This servo body, 40.5 × 20.5 mm, joins a cover below and a gear housing above by four M2 screws on 36.5 × 16.5 mm; the housing's recess lies 1 mm inside the outline. Measured from the output axis, 9.5 mm from the lead end, and from the cover joint: the upper joint is at height 9.2; a 17 mm motor (x 18.55) and a position sensor (x 0, bush 4 × 3 mm) hang from height 10, each on two M1.6 screws, 10 and 13.4 mm apart crosswise; the 3.5 mm motor pinion reaches 12.8 and drives a 13.6 mm wheel at x 10.6, height 11.7 to 12.7; 2 mm gear pins stand at x 10.6 and 19.15, the second inside a 6.7 mm gear cup closed at 15.45; a bearing of 6 mm bore sits at 13 to 15.5; the lead's 6.4 × 3 mm opening is centred at −0.55. From below enter the cover's lip, 0.5 mm high and 0.85 mm inside the outline, and above it a 0.8 mm circuit board, 0.95 mm inside, with its top at 1.5; both start only 3 mm from the lead end, and the board stops at the motor. The bearing takes 160 N, the first pin 115 N; 3,000 a year.

Everything here depends on true positions between pins, bearing and motor, so I mill one piece of 6061-T6 and anodise it black, with the pin seats, the bearing's post and the spigot masked: a 10 µm layer would add about 0.01 mm to the post's diameter, which is all its play in the bearing. A deck 1.2 mm thick over the motor divides the gears from the bay below. A spigot, 0.03 mm inside the housing's recess on each side, registers the two.

The bearing sits on a hollow post of 5.99 mm with a 4 mm bore for the sensor's bush. At its root 160 N × 1.25 mm gives only about 12 MPa. A rib braces the post and gives the sensor's screws 2.4 mm of thread.

The second pin stands almost over the motor shaft, so its seat is a bridge above the pinion. The bridge is 6.2 mm across, which clears the cup by 0.25 mm, and is cut away where the wheel meshes. The pin seats are 1.98 mm, for a press. At the first, 115 N over 2 × 1.45 mm is 40 MPa. The motor's 17.1 mm seat leaves side walls of 1.7 mm.

The part in build123d (millimetres):

```python
"""Middle case. The origin is the middle of the outline, at the cover joint; the output axis stands at OUTPUT_X.

Heights named _Z count from the underside of the cover, COVER_Z below that joint.
"""

from build123d import *

LENGTH = 40.5
WIDTH = 20.5
CORNER = 1.0  # chamfer of the upright corners
EDGE = 0.2  # chamfer round the tops of the spigot and the bearing post
COVER_Z, SEAM_Z = 3.0, 12.2  # lower and upper case joint
SCREW_PITCH = (36.5, 16.5)
SCREW_CLEAR_D = 2.2
ROOM_LEG, ROOM_R = 5.2, 3.0
SPIGOT = 1.03
BAY = 1.8
REBATE = 0.8
LEAD_WALL_X = BAY - LENGTH / 2  # inner face of the end wall, which has its full thickness round the grommet
LIP_Z = 3.5
BOARD_T = 0.8
LEDGE_Z = LIP_Z + BOARD_T + 0.2
CEILING_Z, DECK_Z = 13.0, 14.2
POCKET_R = 2.2
CRADLE_L = 10.0  # length of the two side walls that cradle the motor
TIP_GAP = 0.22  # between gear tips and the case
STAGES = [
    (0.3, 9, 44, 0.3, 0.018),
    (0.3, 12, 45, 0.4, 0.018),
    (0.3, 12, 45, 0.4, 0.012),
    (0.4, 13, 40, 0.3, 0.008),
]
WHEELS = [dict(module=m, teeth=large, shift=-shift, backlash=backlash) for m, small, large, shift, backlash in STAGES]
CENTRES = [m * (small + large) / 2 for m, small, large, *_ in STAGES]
OUTPUT_X = -LENGTH / 2 + 9.5
CENTRE_X = OUTPUT_X + CENTRES[3]
SECOND_X = CENTRE_X + CENTRES[2]
MOTOR_X = CENTRE_X + CENTRES[0]
END_PLAY = 0.05
FIRST_Z = 14.7
CUP_FLOOR_Z = 18.45
TOOTH_EDGE = 0.1  # countersink of the pin seats, on the radius
BRIDGE_D, PINION_ROOM_D, PINION_ROOM_Z = 6.2, 4.0, 16.1
PIN_D = 2.0
DECK_SEAT_D = PIN_D - 0.02
PIN_BOSS_D = 4.0
SECOND_SEAT_Z = 16.8
BEARING_BORE = 6.0
JOURNAL_D = BEARING_BORE - 0.01
SHOULDER_D = 6.8
LOWER_BEARING_Z = 16.0
POST_Z = CUP_FLOOR_Z - END_PLAY  # top of the bearing post and of the bridge
MOTOR_SEAT_D = 17.1
MOTOR_PILOT_D = 5.0
MOTOR_PILOT_H = 0.6
MOTOR_SCREW_PITCH = 10.0
SMALL_SCREW_D = 1.6
SMALL_CLEAR_D = 1.8
POT_BUSH_D = 4.0
POT_SCREW_PITCH = 13.4
POT_PAD_D = 3.6
POT_PAD_Z = 15.4
LEAD_Z = 2.45
NECK_W, NECK_H, NECK_R = 6.4, 3.0, 1.0


def level(z, origin_z=0.0):
    """The plane at case height z, in a piece whose origin lies at origin_z."""
    return Plane.XY.offset(z - origin_z)


def tip_d(module, teeth, shift, **_):
    return module * (teeth + 2 + 2 * shift)


def pad(outline, bottom, top, edge=EDGE):
    """An outline raised from bottom to top, its upper edge chamfered."""
    with BuildPart() as block:
        with BuildSketch(level(bottom)):
            add(outline)
        extrude(amount=top - bottom)
        chamfer(block.edges().group_by(Axis.Z)[-1], edge)
    return block.part


def disc(d, x=0.0):
    with BuildSketch() as outline:
        with Locations((x, 0)):
            Circle(d / 2)
    return outline.sketch


def body_outline():
    with BuildSketch() as outline:
        Rectangle(LENGTH, WIDTH)
        chamfer(outline.vertices(), CORNER)
    return outline.sketch


def room(inset, start=-LENGTH, end=LENGTH):
    """The eight-sided outline that passes inside the case screws, or its part from start to end along X."""
    with BuildSketch() as outline:
        Rectangle(LENGTH - 2 * inset, WIDTH - 2 * inset)
        chamfer(outline.vertices(), ROOM_LEG)
        fillet(outline.vertices(), ROOM_R)
        if end - start < 2 * LENGTH:
            with Locations((start, 0)):
                Rectangle(end - start, WIDTH, align=(Align.MIN, Align.CENTER), mode=Mode.INTERSECT)
            offset(amount=-POCKET_R)
            offset(amount=POCKET_R)
    return outline.sketch


def rebate_outline():
    return room(REBATE, start=LEAD_WALL_X)


def bay_outline():
    with BuildSketch() as outline:
        add(room(BAY, end=MOTOR_X - CRADLE_L / 2))
        add(room(BAY, start=MOTOR_X + CRADLE_L / 2))
        add(disc(MOTOR_SEAT_D, MOTOR_X))
    return outline.sketch


def bridge_outline():
    """The second pin's post over the motor pinion, cut back for the first wheel."""
    with BuildSketch() as outline:
        add(disc(BRIDGE_D, SECOND_X))
        add(disc(tip_d(**WHEELS[0]) + 2 * TIP_GAP, CENTRE_X), mode=Mode.SUBTRACT)
    return outline.sketch


def rib_outline():
    """Braces the bearing post and takes the potentiometer's screws."""
    with BuildSketch() as outline:
        with Locations((OUTPUT_X, 0)):
            SlotCenterToCenter(POT_SCREW_PITCH, POT_PAD_D, rotation=90)
            Circle(SHOULDER_D / 2)
        fillet(outline.vertices().filter_by(lambda v: abs(v.Y) < SHOULDER_D / 2), POCKET_R)
    return outline.sketch


def lead_notch(origin_z):
    """The grommet's opening, across the joint of cover and middle case."""
    with BuildSketch(Plane.YZ.offset(-LENGTH / 2)) as outline:
        with Locations((0, LEAD_Z - origin_z)):
            RectangleRounded(NECK_W, NECK_H, NECK_R)
    return outline.sketch


with BuildPart() as middle:
    extrude(body_outline(), SEAM_Z - COVER_Z)
    with GridLocations(*SCREW_PITCH, 2, 2):
        Hole(SCREW_CLEAR_D / 2)

    # Gear deck: spigot for the top case, bearing post, pin boss, bridge and screw pads
    deck = DECK_Z - COVER_Z
    add(pad(room(SPIGOT), 0, deck))
    add(pad(disc(JOURNAL_D, OUTPUT_X), 0, POST_Z - COVER_Z))
    with BuildSketch(level(deck)):
        add(disc(SHOULDER_D, OUTPUT_X))
    extrude(amount=LOWER_BEARING_Z - DECK_Z)
    with BuildSketch(level(deck)):
        add(disc(PIN_BOSS_D, CENTRE_X))
    extrude(amount=FIRST_Z - END_PLAY - DECK_Z)
    with BuildSketch(level(deck)):
        add(bridge_outline())
    extrude(amount=POST_Z - DECK_Z)
    with BuildSketch(level(deck)):
        add(rib_outline())
    extrude(amount=POT_PAD_Z - DECK_Z)
    for x, mouth, floor in ((CENTRE_X, FIRST_Z - END_PLAY, CEILING_Z), (SECOND_X, POST_Z, SECOND_SEAT_Z)):
        with Locations((x, 0, mouth - COVER_Z)):
            CounterSinkHole(DECK_SEAT_D / 2, DECK_SEAT_D / 2 + TOOTH_EDGE, mouth - floor, 90)

    # From below: rebate for cover and board, bay with the motor's seat, pilot and pinion room
    for outline, roof in ((rebate_outline(), LEDGE_Z), (bay_outline(), CEILING_Z),
                          (disc(MOTOR_PILOT_D, MOTOR_X), CEILING_Z + MOTOR_PILOT_H + 0.1),
                          (disc(PINION_ROOM_D, MOTOR_X), PINION_ROOM_Z), (disc(POT_BUSH_D, OUTPUT_X), POST_Z)):
        extrude(outline, roof - COVER_Z, dir=(0, 0, 1), mode=Mode.SUBTRACT)
    with Locations((MOTOR_X, 0)), GridLocations(0, MOTOR_SCREW_PITCH, 1, 2):
        Hole(SMALL_CLEAR_D / 2)
    with Locations((OUTPUT_X, 0)), GridLocations(0, POT_SCREW_PITCH, 1, 2):
        Hole(SMALL_SCREW_D / 2)
    extrude(lead_notch(COVER_Z), BAY + 1, mode=Mode.SUBTRACT)

result = middle.part
```
